Each leg of a telescope tripod ends in an aluminium tube. This part closes the tube and stands on the ground. Heights are from the tube's cut end, on its centre line.

- Tube: eight-sided, 30 × 35.6 mm outside, corners at (±15, ±13.8) and (±5, ±17.8), wall 1.2 mm.
- An M8 bolt passes through the two 30 mm-apart sides, 19 mm above the cut end.
- Lowest point 60 to 80 mm below the cut end.
- Load: 140 N straight up from the ground, with the leg leaning 26°. The leg may also stand nearly upright.
- Soil, paving, dew, −10 to 40 °C.
- 12,000 a year.

The part has to fill an odd-shaped tube and end in a point that stands equally well at any lean. At 12,000 a year that is a moulding, in glass-filled nylon, which doesn't corrode.

A plug 29 mm long enters the tube with 0.05 mm a side at the cut end. Below it the body takes the tube's full outline, so the tube rests on a shoulder and the bolt only retains the foot. A slide pin forms the 8.4 mm bolt hole.

The body tapers at 4.5° over 40 mm to a neck and a 13 mm ball, whose lowest point is 71.5 mm below the cut end. The ball meets the ground the same way at every angle.

Sideways, 140 × sin 26° = 61 N acts 25 mm below the neck. That is 1.5 N m on a section 15.9 mm outside and about 9.3 mm inside, or 4.4 MPa. The inside is cored from above to keep the walls between about 2 and 4 mm.

The part in CadQuery (millimetres):

```python
"""Foot. Z runs up the leg from its hinge, so the tube's cut end is at Z = -749."""

import math
import cadquery as cq

Z = cq.Vector(0, 0, 1)


def sin(degrees):
    return math.sin(math.radians(degrees))


def cos(degrees):
    return math.cos(math.radians(degrees))


def tan(degrees):
    return math.tan(math.radians(degrees))


def polar(radius, degrees, centre=(0, 0)):
    return centre[0] + radius * cos(degrees), centre[1] + radius * sin(degrees)


def bearing(start, end):
    """The direction from one point of a sketch to another, in degrees."""
    return math.degrees(math.atan2(end[1] - start[1], end[0] - start[0]))


def symmetric(half):
    """An outline from its right half, listed from the bottom up."""
    return half + [(-x, *rest) for x, *rest in reversed(half)]


DRAFT = 1
LEG_LENGTH = 814
FOOT_BALL = 6.5
TUBE_WALL = 1.2
INNER_FACE = 15
INNER_SECTION = symmetric([(5, -17.8, 12), (INNER_FACE, -13.8, 1.6), (INNER_FACE, 13.8, 1.6), (5, 17.8, 12)])
INNER_END = -749
FOOT_BOLT = -730
FOOT_NECK = -789


def segments(corners):
    """The lines and arcs round an outline of corners (x, y) or (x, y, radius): (start, end, radius), positive where it turns left."""
    bends = []
    for before, corner, after in zip([corners[-1], *corners], corners, [*corners[1:], corners[0]]):
        here, radius = cq.Vector(corner[:2]), corner[2] if len(corner) > 2 else 0
        come, go = (here - cq.Vector(before[:2])).normalized(), (cq.Vector(after[:2]) - here).normalized()
        turn = math.atan2(come.cross(go).z, come.dot(go))
        reach = radius * math.tan(abs(turn) / 2)
        bends.append((here - come * reach, here + go * reach, math.copysign(radius, turn)))
    lines = [(bend[1], following[0], 0) for bend, following in zip(bends, [*bends[1:], bends[0]])]
    return [((a.x, a.y), (b.x, b.y), r) for pair in zip(bends, lines) for a, b, r in pair if (a - b).Length > 1e-6]


def inset(corners, distance):
    """An anticlockwise outline moved inward."""
    moved = []
    for before, corner, after in zip([corners[-1], *corners], corners, [*corners[1:], corners[0]]):
        here, radius = cq.Vector(corner[:2]), corner[2] if len(corner) > 2 else 0
        come, go = (here - cq.Vector(before[:2])).normalized(), (cq.Vector(after[:2]) - here).normalized()
        place = here + Z.cross(come + go) * (distance / (1 + come.dot(go)))
        moved.append((place.x, place.y, radius and max(radius - distance * math.copysign(1, come.cross(go).z), 0.3)))
    return moved


def arc_middle(start, end, radius):
    chord = math.dist(start, end)
    rise = abs(radius) - math.sqrt(max(radius**2 - chord**2 / 4, 0))
    return polar(math.copysign(rise, radius), bearing(start, end) - 90, ((start[0] + end[0]) / 2, (start[1] + end[1]) / 2))


def sketch(workplane, corners):
    pieces = segments(corners)
    workplane = workplane.moveTo(*pieces[0][0])
    for a, b, r in pieces:
        workplane = workplane.threePointArc(arc_middle(a, b, r), b) if r else workplane.lineTo(*b)
    return workplane.close()


def prism(corners, start, end, draft):
    """Extrudes an outline from one level to another, narrowing by the draft."""
    base = sketch(cq.Workplane("XY", origin=(0, 0, start)), corners)
    return sketch(base.workplane(offset=end - start), inset(corners, abs(end - start) * tan(draft))).loft(ruled=True)


def turned(profile):
    """Revolves a profile of (radius, height) about Z."""
    return sketch(cq.Workplane("XZ"), profile).revolve(360, (0, 0), (0, 1))


plug_top = FOOT_BOLT + 10
result = (
    prism(INNER_SECTION, INNER_END, FOOT_NECK, 4.5)
    .union(turned([(0, FOOT_NECK + 1), (8, FOOT_NECK + 1), (FOOT_BALL, -LEG_LENGTH + 2), (FOOT_BALL, -LEG_LENGTH - FOOT_BALL, FOOT_BALL), (0, -LEG_LENGTH - FOOT_BALL)]))
    .union(prism(inset(INNER_SECTION, TUBE_WALL + 0.05), INNER_END, plug_top, DRAFT / 2))
    .cut(prism(inset(INNER_SECTION, 3.7), plug_top, INNER_END - 8, DRAFT / 2))  # hollow
    .cut(prism(inset(INNER_SECTION, 4.1), INNER_END - 8, FOOT_NECK + 3, 3.5))
    .cut(turned([(0, FOOT_NECK + 4), (4.8, FOOT_NECK + 4), (3.5, -LEG_LENGTH - 3, 3), (0, -LEG_LENGTH - 3)]))
    .cut(cq.Workplane("YZ", origin=(-16, 0, FOOT_BOLT)).circle(8.4 / 2).extrude(32))
)
```
